When the player lets go of a lever, a toy excavator's bucket snaps shut. Something at its pivot has to stop it and also keep the stick's two side strips apart.

Datum: the pivot, a 3.97 mm bolt, with x along the stick toward its free end and angles upward from x. The strips are 0.8 mm thick with 13.5 mm between them, and their ends are rounded to 6.35 mm about the pivot. Each has a 4.2 mm hole at x = -12.7 mm.

The bucket's fork has two cheeks with round ends of 4.5 mm radius. It must stop when their centre is 12.7 mm from the pivot at -35°, coming from above. One cheek reaches only 1.85 mm in between the strips, beside the right one, and it must take its share of the blow.

The blow is estimated at 130 N. 50,000 a year.

Spacer and stop can be one ABS moulding: a tube 9.5 mm in diameter and 13.5 mm long, with a nose on it. The nose has a 2 mm radius, centred 8.5 mm from the pivot at -62°, so the cheeks' round ends meet it at the required angle. It runs the full length between the strips, because a shorter one could miss the cheek at the right.

The blow passes 7.65 mm from the pivot and would spin the tube: 130 × 7.65 = 995 N mm. An arm with a peg in the left strip's hole holds it, with 995 / 12.7 = 78 N. The arm is 8 mm wide and 3.2 mm thick. Where it leaves the tube it sees 78 × 7.95 / 34 = 18 MPa, well under ABS's strength.

The peg is 4.1 mm in diameter and 1.6 mm long, so it passes right through the strip.

CAD program (build123d, mm):

```python
"""Stop spacer. Lies between the stick's strips on the bucket's pivot. Its peg keys it in the left strip, and the bucket's fork lands on its nose,
which runs from strip to strip, so that the cheek beside the right strip takes its share of the blow."""

import math
from build123d import *

P = 12.7  # hole pitch and width of a strip
T = 0.8  # sheet
HOLE = 4.2
DRAFT, BORE_DRAFT = 1.0, 0.6
SPACER_D = 9.5
SPACER_L = 6.35
STICK_Y = T / 2 + SPACER_L  # inner face of a stick strip
NOSE_AT, NOSE_ANGLE, NOSE_R = 8.5, -62.0, 2.0  # the stop spacer's nose, from the bucket's pivot
STOP_ARM_T, STOP_ARM_W, PEG_D, PEG_L = 3.2, 8.0, 4.1, 1.6


def polar(radius, angle):
    return radius * math.cos(math.radians(angle)), radius * math.sin(math.radians(angle))


def sleeve(diameter, length, bore):
    with BuildPart() as part:
        with BuildSketch():
            Circle(diameter / 2)
        extrude(amount=length, taper=DRAFT)
        Hole(bore / 2)
    return part.part


with BuildPart() as part:
    add(sleeve(SPACER_D, 2 * STICK_Y, HOLE))
    with BuildSketch():
        SlotCenterPoint(polar(NOSE_AT / 2, NOSE_ANGLE), polar(NOSE_AT, NOSE_ANGLE), 2 * NOSE_R)
    extrude(amount=2 * STICK_Y, taper=BORE_DRAFT)
    with BuildSketch():
        SlotCenterPoint((-P / 2, 0), (-P, 0), STOP_ARM_W)
    extrude(amount=STOP_ARM_T, taper=DRAFT)
    with BuildSketch():
        with Locations((-P, 0)):
            Circle(PEG_D / 2)
    extrude(amount=-PEG_L, taper=DRAFT)
    with BuildSketch(Plane.XY.offset(2 * STICK_Y)):
        Circle(HOLE / 2)
    extrude(amount=-2 * STICK_Y, taper=-BORE_DRAFT, mode=Mode.SUBTRACT)

result = part.part
```
